Design the right half of the patrol robot's front grille. It fills the face between brow, chin and right flank, and lets in air for the body's fan.

Measure out from the centre plane, up from the floor, and ahead of the mid-point between the axles.
- Brow's underside: 272.7 mm high at the centre, 292 at the flank; its front is 349 ahead at the centre.
- Chin's top: 151 high at the centre, 155 at the flank; its front is 368 ahead at the centre and 345 at the flank.
- Flank's front edge: 184 out and 312 ahead at the top, 198 out and 345 ahead at the foot. Its wall is 3 mm ASA, with 13 mm free behind the edge for bonding; at the top, the brow's own tongue begins there.
- The left half meets you at the centre plane on two 3 mm pins: 337.5 ahead and 258 high, 354.5 ahead and 166 high.

At least 20 cm² must stay open, with no gap over 3 mm. Bumpers take the knocks; rain and sun reach it. 100 a year.

Every edge of this piece slants, and only 100 are needed, so it is powder printed in PA12, sanded and painted. A mould would need a slide for the pin holes.

Eight ribs, 9 mm deep, fan out from the centre to the flank. The seven gaps between them are 2 mm wide and about 177 mm long: 25 cm² open. The ribs' upper and lower edges are set back 4 mm from their fronts.

The ribs end in a frame beside the flank, 9 mm wide and 14 deep, and at the centre in a 5 mm spine. The spine gives the bond to the left half a flat face, and its two 3.2 mm holes take the pins.

A tongue 2.5 mm thick reaches 12 mm behind the flank's wall, so that joint is glued on a lap and not on an edge.

The part in CadQuery (millimetres):

```python
"""Right grille."""

import math
import cadquery as cq

WALL = 3
SEAM = 0.15

# the front end of the flank's character lines
FLANK_LINES = [
    [(260, -250, 70), (246, -329, 70), (224, -335, 70), (150, -347, 70)],
    [(268, -250, 180), (255, -337, 176), (228, -343, 164), (150, -357, 155)],
    [(274, -250, 279), (274, -286, 262), (232, -327, 236), (150, -345, 228)],
    [(257, -245, 311), (247, -280, 303), (221, -303, 294), (150, -320, 290)],
    [(258, -240, 335), (246, -274, 333), (218, -296, 330), (150, -308, 330)],
    [(258, -238, 352), (245, -270, 352), (216, -291, 352), (150, -301, 352)],
]
FLANK_EASE = ([0, None, 4, 7, 4, 0], [0, 7, None, 0])
FLANK_LEAN, GRILLE_CORNER = 6, (184, 292)  # the seam beside the grille leans in; it is square to the brow's underside
FLANK = cq.Plane(
    origin=(GRILLE_CORNER[0], 0, GRILLE_CORNER[1]),
    xDir=(0, 1, 0),
    normal=(math.cos(math.radians(FLANK_LEAN)), 0, math.sin(math.radians(FLANK_LEAN))),
)
FLANK_EDGE = [(-312, 0), (-319.5, -20), (-329.5, -45), (-337, -70), (-342, -100), (-345, -138)]  # its front edge on that plane
SPLIT = 0.05  # brow, grille and chin are bonded from halves that fit the printer
GRILLE_MIDDLE = [(-343, 272.5), (-351, 243), (-358, 213), (-363, 183), (-365, 151)]  # the front of its ribs at X = 0: y, z
GRILLE_RIBS, GRILLE_FRAME, GRILLE_SLOT, GRILLE_DEPTH, GRILLE_FOOT = 8, 9, 2, 9, -138
CHIN_MIDDLE = (-368, 150.7)  # the chin's upper front edge at X = 0: y, z
LAP, LAP_T, LAP_ROOT = 12, 2.5, 5  # tongues of brow, grille and chin, on which the flank is bonded
SPLIT_PIN, SPLIT_HOLE = (3, 10), 3.2  # two pins line up each pair of halves
GRILLE_PINS = [(-337.5, 258), (-354.5, 166)]


def eased(points, ease):
    """Control points of a line whose corners are rounded from ease before them to ease after them."""
    out = []
    for k, (p, e) in enumerate(zip(points, ease)):
        if e:
            before, after = [p + (q - p) * min(2 * e / (q - p).Length, 0.45) for q in (points[k - 1], points[k + 1])]
            out += [before, p, after]
        else:
            out.append(p)
    return out


def moved_in(net, inset):
    """Each control point, moved against the mean normal of the facets round it."""
    out = []
    for i, ring in enumerate(net):
        out.append([])
        for j, p in enumerate(ring):
            across = [(net[i + s][j] - p) * s for s in (-1, 1) if 0 <= i + s < len(net)]
            along = [(ring[j + s] - p) * s for s in (-1, 1) if 0 <= j + s < len(ring)]
            normals = [b.cross(a).normalized() for a in along for b in across]
            mean = sum(normals, cq.Vector()) * (1 / len(normals))
            out[-1].append(p - mean.normalized() * (inset / math.sqrt(mean.Length)))
    return out


def contours(lines, ease, inset):
    """Control polygons of a skin from its first line to its last, moved in by inset."""
    down, along = ease
    rings = [eased([cq.Vector(*p) for p in line], along) for line in lines]
    columns = [eased(list(column), down) for column in zip(*rings)]
    net = moved_in([list(ring) for ring in zip(*columns)], inset)
    for row in (0, -1):
        net[row] = [cq.Vector(p.x, p.y, lines[row][0][2]) for p in net[row]]
    levels, k = [net[0]], 1
    for before, e in zip(down, down[1:-1]):
        k += bool(e)
        steps = 3 if e else 8
        for t in (s / steps for s in range(before is None and not e, steps + 1)):
            u, w = (1 - t) ** 2 / 2, t * t / 2
            levels.append([a * u + p * (1 - u - w) + b * w for a, p, b in zip(*net[k - 1 : k + 2])])
        k += 1 + bool(e)
    return levels + [net[-1]]


def front_curve(poles):
    """The last three poles give the curve across the front, from the middle of their first leg."""
    a, b, c = poles[-3:]
    return [(a + b) * 0.5, b, c]


def flank_lining():
    """A sheet behind the front of the flank."""
    outside = contours(FLANK_LINES, FLANK_EASE, WALL + SEAM)
    inside = contours(FLANK_LINES, FLANK_EASE, WALL + SEAM + LAP_T)
    sections = []
    for a, b in zip(map(front_curve, outside), map(front_curve, inside)):
        sections.append(
            cq.Wire.assembleEdges(
                [
                    cq.Edge.makeBezier(a),
                    cq.Edge.makeLine(a[-1], b[-1]),
                    cq.Edge.makeBezier(b[::-1]),
                    cq.Edge.makeLine(b[0], a[0]),
                ]
            )
        )
    return cq.Workplane(obj=cq.Solid.makeLoft(sections, True))


def between(points, value):
    """The first coordinate of a line of points where the second has that value."""
    a, b = next((a, b) for a, b in zip(points, points[1:]) if min(a[1], b[1]) - 1e-6 <= value <= max(a[1], b[1]) + 1e-6)
    return a[0] + (b[0] - a[0]) * (value - a[1]) / (b[1] - a[1])


def prism(corners, plane, start, end):
    """The outline on that plane, from start to end along its normal."""
    return cq.Workplane(plane).workplane(offset=start).polyline(corners).close().extrude(end - start)


def from_middle(middle, side, offset):
    """A ruled solid from a section at the split to one beside the flank."""
    inner = [cq.Vector(SPLIT, y, z) for y, z in middle]
    outer = [FLANK.toWorldCoords((y, v, offset)) for y, v in side]
    return cq.Workplane(
        obj=cq.Solid.makeLoft([cq.Wire.makePolygon(inner, close=True), cq.Wire.makePolygon(outer, close=True)], True)
    )


def rib(front, high, low, k):
    """The section of rib k of those between high and low."""
    pitch = (low - high) / GRILLE_RIBS
    a = high + pitch * k - (0.1 if k == 0 else GRILLE_SLOT / 2)
    b = high + pitch * (k + 1) + (0.1 if k == GRILLE_RIBS - 1 else GRILLE_SLOT / 2)
    m, n = a + (b - a) * 0.3, a + (b - a) * 0.7
    return [(front(a) + 4, a), (front(m), m), (front(n), n), (front(b) + 4, b), (front(b) + GRILLE_DEPTH, b), (front(a) + GRILLE_DEPTH, a)]


def chin_top():
    """The upper wall of the chin, on which the grille stands."""

    def section(y, top):
        return [(y, top), (y, top - WALL), (y + 14, top - WALL), (y + 14, top)]

    return from_middle(section(*CHIN_MIDDLE), section(FLANK_EDGE[-1][0], GRILLE_FOOT - SEAM), -SEAM)


def make_left_grille():
    """Ribs that rise from the middle to a frame beside the flank."""
    top, foot = GRILLE_MIDDLE[0][1], GRILLE_MIDDLE[-1][1]
    edge = [(FLANK_EDGE[0][0], -SEAM)] + FLANK_EDGE[1:]

    grille = prism(edge + [(y + 14, v) for y, v in edge[::-1]], FLANK, -GRILLE_FRAME, -SEAM)
    spine = [(y + 4.5, z) for y, z in GRILLE_MIDDLE] + [(y + 14, z) for y, z in GRILLE_MIDDLE[::-1]]
    grille = grille.add(prism(spine, "YZ", SPLIT, 5)).combine()
    for k in range(GRILLE_RIBS):
        inner = rib(lambda z: between(GRILLE_MIDDLE, z), top, foot, k)
        outer = rib(lambda v: between(FLANK_EDGE, v) + 1, -SEAM, GRILLE_FOOT, k)
        grille = grille.union(from_middle(inner, outer, -GRILLE_FRAME / 2))
    grille = grille.cut(chin_top().translate((0, 0, SEAM)))

    # a tongue behind the left flank
    outline = [(-380, -2), (-290, -2), (-290, GRILLE_FOOT + 2), (-380, GRILLE_FOOT + 2)]
    grille = grille.union(flank_lining().intersect(prism(outline, FLANK, -LAP_ROOT, LAP)))

    pins = cq.Workplane("YZ").pushPoints(GRILLE_PINS).circle(SPLIT_HOLE / 2).extrude(SPLIT_PIN[1] / 2 + 0.5)
    return grille.cut(pins)


result = make_left_grille().mirror("YZ")
```
